- Left side wall of an instrument's column; it ties the lift to the base.
- Datum: lower front corner of its inner face. Distances run back, then up.
- Base below: holes for M6 screws at 11.5, 71.5 and 118.5 back, 6.35 mm outward of the inner face; the screws stand 13 mm out of it.
- Upright: a 12.7 mm plate butting the inner face, 45.2 to 57.9 back, with M5 threads at 24, 169, 339 and 429 up.
- Sheet panels close the front (0) and back (130), and a roof the top (613.5), all with M3 screws 6.35 mm outward of the inner face: in front at 66, 191, 316 and 441 up, behind at 39, 304 and 569 up, in the roof at 11.5 and 118.5 back.
- A plastic cover lies flat outside, with M4 threads at (116.5, 154), (76.5, 399), (116.5, 584) and (21.5, 584), screwed from inside.
- Load: half of a 1000 N upward pull that acts 73.5 mm ahead of the datum. Stiffness matters.
- Two people lift the instrument, so mass counts.
- Indoors, 10 to 30 °C.
- Runs on 230 V mains: with the right wall, it carries the protective earth from the upright to the base, the front panel and the roof.
- 300 a year.

Stiffness and room for threads decide this plate, since its stress is low. Half the pull acts 138.5 mm ahead of the plate's middle, which gives 500 x 138.5 / (12.7 x 130² / 6) = about 2 N/mm².

I mill it from 12.7 mm aluminium 6061-T6 and leave it bare, since it carries the protective earth and anodising would insulate its joints. The upright, base, front panel and roof must be bare metal too where they meet it. It weighs about 2.5 kg, where steel of the same size would weigh 7.2 kg. The thickness leaves 3.35 mm of metal on each side of the M6 threads in the lower edge. Front, back and top edges take M3 threads, so the panels need no brackets.

The four M5 holes to the upright are counterbored 6 mm deep. Their 5 mm heads sink below the outer face, and the plastic cover lies flat over them. The cover's own screws pass through plain 4.5 mm holes from inside.

An 80 x 100 mm window with 12 mm corners starts 463 mm up. That is above the highest upright screw at 429 mm, so it does not cut the path of the lift force.

The part in FreeCAD (millimetres):

```python
"""Left cheek. X points inward, Y back and Z up; the origin lies at mid-thickness, 6.35 mm outward of the brief's datum."""

import FreeCAD as App
import Part
from FreeCAD import Vector

SHEET, PLATE = 1.52, 12.7
PITCH = {3: 0.5, 4: 0.7, 5: 0.8, 6: 1, 8: 1}
CLEARANCE = {3: 3.4, 4: 4.5, 5: 5.5, 6: 6.6}
CAP_HEAD = {3: 5.5, 4: 7, 5: 8.5, 6: 10}
FOOT_H = 10
BASE_H = 51
BASE_WALL = 7
BASE_TOP = FOOT_H + BASE_H
INSIDE = 187
HEIGHT = 676
PANEL_Y = 72
BACK_Y = 205
FRAME_Y, FRAME_D, CHEEK_H = PANEL_Y + SHEET, BACK_Y - PANEL_Y - 2 * SHEET, HEIGHT - SHEET - BASE_TOP
CHEEK_X, BAY_W = (INSIDE - PLATE) / 2, INSIDE - 2 * PLATE
WINDOW = (FRAME_D / 2, CHEEK_H - 100)
SADDLE_Y, LIFT_GUIDE_H = 78, 28
UPRIGHT_Y = SADDLE_Y + PLATE + LIFT_GUIDE_H
UP = Vector(0, 0, 1)
DOWN = Vector(0, 0, -1)
FRONT = Vector(0, -1, 0)
REAR = Vector(0, 1, 0)
CEILING = BASE_TOP - BASE_WALL

side = -1
OUT = Vector(side, 0, 0)
ORIGIN = Vector(side * CHEEK_X, FRAME_Y, BASE_TOP)

# diameter, length, direction of the head, places under the head
SCREWS = {
    "Frame screw": (6, 20, DOWN, [Vector(side * CHEEK_X, y, CEILING) for y in (85, 145, 192)]),
    "Cheek screw": (5, 16, OUT, [Vector(side * (INSIDE / 2 - 6), UPRIGHT_Y + PLATE / 2, z) for z in (85, 230, 400, 490)]),
    "Front panel screw": (3, 8, FRONT, [Vector(side * CHEEK_X, PANEL_Y, 127 + 125 * k) for k in range(4)]),
    "Back panel screw": (3, 8, REAR, [Vector(side * CHEEK_X, BACK_Y, 100 + 265 * k) for k in range(3)]),
    "Roof screw": (3, 8, UP, [Vector(side * CHEEK_X, y, HEIGHT) for y in (85, 192)]),
    "Cover screw": (4, 18, OUT * -1, [Vector(side * BAY_W / 2, y, z) for y, z in ((190, 215), (150, 460), (190, 645), (95, 645))]),
}


def rounds(d, z0, z1, way, places):
    return [Part.makeCylinder(d / 2, z1 - z0, place - ORIGIN + way * z0, way) for place in places]


def clearance_holes(name, sunk=False):
    """Through holes for these screws, counterbored where the head lies in the piece."""
    d, length, way, places = SCREWS[name]
    holes = rounds(CLEARANCE[d], -length, 6, way, places)
    if sunk:
        holes += rounds(CAP_HEAD[d] + 1, 0, 6, way, places)
    return holes


def tapped_holes(*names):
    """Threads that run two pitches past these screws, with the tap drill two more."""
    holes = []
    for d, length, way, places in map(SCREWS.get, names):
        holes += rounds(d, -length - 2 * PITCH[d], 0, way, places)
        holes += rounds(d - PITCH[d], -length - 4 * PITCH[d], 0, way, places)
    return holes


cheek = Part.makeBox(PLATE, FRAME_D, CHEEK_H, Vector(-PLATE / 2, 0, 0))

window_w, window_h = FRAME_D - 50, 100
window = Part.makeBox(PLATE, window_w, window_h, Vector(-PLATE / 2, WINDOW[0] - window_w / 2, WINDOW[1] - window_h / 2))
window = window.makeFillet(12, [e for e in window.Edges if abs(e.Length - PLATE) < 1e-6])
cheek = cheek.cut(window)

holes = clearance_holes("Cheek screw", sunk=True) + clearance_holes("Cover screw")
holes += tapped_holes("Frame screw", "Front panel screw", "Back panel screw", "Roof screw")
for hole in holes:
    cheek = cheek.cut(hole)

result = cheek
Part.show(result)
```
